This cross wall divides mast and machinery bay of a driverless pallet truck; 150 a year. y runs from the centre line, right positive; z from the floor.

In front, a 15 mm yoke plate lies on it, and two legs, 116 wide, butt at y ±215, z 20–80. Behind, the drive plate (z 295–310) has 40 wide tenons at ±235 and M8 screws at ±100 and ±140; its wheel pushes up with 7.3 kN, 122 behind. Two 16 mm braces screwed under the plate, at y ±162 and z 210–295, are welded to the wall and bring that moment in. Chain anchors and their bar pass within y ±78, z 285–515. The bar, 156 long at z 310–340, is welded to yoke and wall; 2000 kg on the forks pulls it up with 19.6 kN.

- Grommets, 32: (±124, 205), (−164, 337)
- Battery, M8: (120, 565), (298, 400), (298, 640)
- Bumper, M10: (±288, 127.5)
- Electrical units, M4 pairs about y −140, z/spacing: 397/90, 460/70, 535/70, 577/62, 605/84, 641/74

Skirts touch its edges at ±325 up to z 186; the deck starts at z 666. Scanner beams cross both edges at z 156.

One flat plate can join all these neighbours, so I laser-cut it from 8 mm S355 and weld it to yoke, legs, braces and anchor bar. Yoke and wall together are 23 thick where the drive wheel's 7.3 kN × 122 = 0.89 kN·m comes in.

Eight millimetres is also two diameters of M4 thread, so the electrical units screw straight into the wall without nuts behind it.

A central opening, 156 wide, runs from z 260 to 645 and lets the chain anchors through. The drive plate's tenons get slots with 0.2 play all round: they locate the plate, and 9 mm holes leave its M8 screws free to clamp. The small holes are drilled after cutting.

The edges follow the skirts up to z 186 and step in to ±320 above. At z 156 each edge has a notch, 24 deep and 24 high, for the scanner's beam. The lower edge stays 30 above the floor.

CAD program (FreeCAD, mm):

```python
"""Bulkhead, drawn lying flat: x is the truck's y, y is the height above the floor, and z runs aft from the wall's front face."""

import FreeCAD as App
import Part
from FreeCAD import Vector
from math import acos, atan2, cos, sin, tan

SIDES = (1, -1)  # right, left
FORK_LOW = 30
MAST_X = 121.5
MAST_TOP = 666
MAST_W = 99
MAST_REAR = MAST_X + MAST_W / 2
YOKE_T = 15
WALL_X, WALL_T, OPENING_Y, OPENING_TOP = MAST_REAR + YOKE_T, 8, 78, 645
WALL_W = 640
SHELF_Z = 260
PLATE_LOW = 295
PLATE_TOP = 310
TENON_W = 40
TENON_Y = 235
TENON_PLAY = 0.2
PLATE_BOLT_YS = (100, 140)
HOSE_AT = (-164, 337)
LEAD_Y = 124
LEAD_Z = 205
LEAD_WAY = 32
FRONT_X, FRONT_Y, REAR_X, REAR_Y = 68, 322, 328, 335
SKIRT_T = 3
SKIRT_TOP = [(FRONT_X - 5, 186), (203, 186), (REAR_X - 4, 213)]
SCAN_Z = 156
SCAN_H = 12
BUMPER_Z = 120
BUMPER_T = 15
SKIRT_BOLT_Y = 288
BUMPER_MID = BUMPER_Z + BUMPER_T / 2
BATTERY_BOLTS = [(120, 565), (298, 400), (298, 640)]
CONTACTOR, CONTACTOR_Z, FUSE, CONTROL_FUSE, CONVERTER, PANEL_Y = (56, 50, 58), (535, 460), ((70, 26, 30), 605), ((48, 18, 26), 577), ((76, 36, 50), 397), -140
PRECHARGE = ((60, 24, 30), 641)


def span(size):
    """Distance between the two fixing holes of a unit."""
    return size[0] + 14


def side_y(x, inset=0):
    """Half the body's width at x: its sides flare toward the rear."""
    return FRONT_Y + (x - FRONT_X) * tan(FLARE) - inset / cos(FLARE)


FLARE = atan2(REAR_Y - FRONT_Y, REAR_X - FRONT_X)


def corner(before, point, after):
    """Start, middle and end of the corner at point (x, y, radius)."""
    p, size = Vector(*point[:2]), point[2] if len(point) > 2 else 0
    if not size:
        return [p]
    a, b = (Vector(*before[:2]) - p).normalize(), (Vector(*after[:2]) - p).normalize()
    half = acos(a.dot(b)) / 2
    return [p + a * (size / tan(half)), p + (a + b).normalize() * (size / sin(half) - size), p + b * (size / tan(half))]


def outline(points):
    """A closed face through corners."""
    turns = [corner(points[k - 1], p, points[(k + 1) % len(points)]) for k, p in enumerate(points)]
    edges = []
    for turn, following in zip(turns, turns[1:] + turns[:1]):
        if len(turn) == 3:
            edges.append(Part.Arc(*turn).toShape())
        if (following[0] - turn[-1]).Length > 1e-6:
            edges.append(Part.LineSegment(turn[-1], following[0]).toShape())
    return Part.Face(Part.Wire(edges))


def both_sides(half):
    """A half outline and its mirror image across the y axis."""
    return half + [(-p[0], *p[1:]) for p in half[::-1]]


def oblong(x0, x1, y0, y1, r=0):
    return outline([(x0, y0, r), (x1, y0, r), (x1, y1, r), (x0, y1, r)])


def prism(face, t):
    return face.extrude(Vector(0, 0, t))


def bore(d, places, length=1000):
    """Cutters for holes of diameter d at places, reaching length / 2 each way."""
    return [Part.makeCylinder(d / 2, length, Vector(x, y, -length / 2)) for x, y in places]


def pair(distance, at=(0, 0)):
    return [(at[0] + s * distance / 2, at[1]) for s in SIDES]


CLEAR = {3: 3.4, 4: 4.5, 5: 5.5, 6: 6.6, 8: 9, 10: 11, 16: 17}
PANEL_HOLES = [p for size, z in (*((CONTACTOR, z) for z in CONTACTOR_Z), FUSE, CONTROL_FUSE, CONVERTER, PRECHARGE) for p in pair(span(size), (PANEL_Y, z))]
MAST_WAYS = pair(2 * LEAD_Y, (0, LEAD_Z))
PLATE_MID = (PLATE_LOW + PLATE_TOP) / 2
PLATE_BOLTS = [(s * y, PLATE_MID) for s in SIDES for y in PLATE_BOLT_YS]

wide, waist = side_y(WALL_X, SKIRT_T), SKIRT_TOP[0][1]
half = [(wide, FORK_LOW), (wide, SCAN_Z - SCAN_H), (wide - 24, SCAN_Z - SCAN_H, 4), (wide - 24, SCAN_Z + SCAN_H, 4), (wide, SCAN_Z + SCAN_H), (wide, waist), (WALL_W / 2, waist + 10), (WALL_W / 2, MAST_TOP, 4)]
wall = prism(outline(both_sides(half)), WALL_T)

cutters = [prism(oblong(-OPENING_Y, OPENING_Y, SHELF_Z, OPENING_TOP, 6), WALL_T)]
cutters += bore(LEAD_WAY, [*MAST_WAYS, HOSE_AT])
slot_w, slot_h = TENON_W + 2 * TENON_PLAY, PLATE_TOP - PLATE_LOW + 2 * TENON_PLAY
for x, y in pair(2 * TENON_Y, (0, PLATE_MID)):
    cutters.append(Part.makeBox(slot_w, slot_h, WALL_T, Vector(x - slot_w / 2, y - slot_h / 2, 0)))
cutters += bore(CLEAR[8], BATTERY_BOLTS + PLATE_BOLTS)
cutters += bore(CLEAR[10], pair(2 * SKIRT_BOLT_Y, (0, BUMPER_MID)))
cutters += bore(4, PANEL_HOLES)

result = wall.cut(cutters)
Part.show(result)
```
